On a small tracked robot each fixed rear axle is an M8 bolt that clamps a stack between two side plates. One of these parts goes under the bolt's head, and another under its nut.
- Plate: 2 mm thick, with an 8.4 mm hole whose centre is 20 mm from the plate's rounded edge. The bolt should stand on a wide footing there.
- The plates' outer faces are 42 mm apart.
- Bolt: M8 × 70, head 13 mm across. The lock nut is 9.2 mm high and must be filled with thread.
- Clamping force: 2.5 kN. Skidding adds up to 80 N along the bolt.
- It is exposed to knocks and dust, indoors.
- 1,200 a year are needed.

A plain disc turned from 6061-T6 bar is enough: 32 mm across, 8 mm thick, with an 8.4 mm bore. The diameter leaves 4 mm to the plate's edge and gives the bolt a footing well over twice as wide as its head.

The bolt limits the thickness. Two discs and the stack take 42 + 16 = 58 mm, which leaves 12 mm for a nut 9.2 mm high. Discs thicker than 9.4 mm would leave the nut short of thread.

All edges have a 0.5 mm chamfer, so the head bears on a ring from 9.4 to 13 mm. That is 63 mm², and 2,500 / 63 = 40 MPa, far below what 6061-T6 yields at. Both faces are alike, so the disc can't be fitted the wrong way round. Anodising protects it from scuffs.

CAD program (CadQuery, mm):

```python
"""Axle disc."""

import cadquery as cq

LEAD_IN = 0.5
CLEAR = {3: 3.4, 4: 4.5, 5: 5.5, 6: 6.6, 8: 8.4}
DISC_D, DISC_T = 32, 8

outside = DISC_D
bore = CLEAR[8]
length = DISC_T
edge = LEAD_IN

result = (
    cq.Workplane("XY")
    .circle(outside / 2)
    .circle(bore / 2)
    .extrude(length)
    .faces("<Z or >Z")
    .edges()
    .chamfer(edge)
)
```
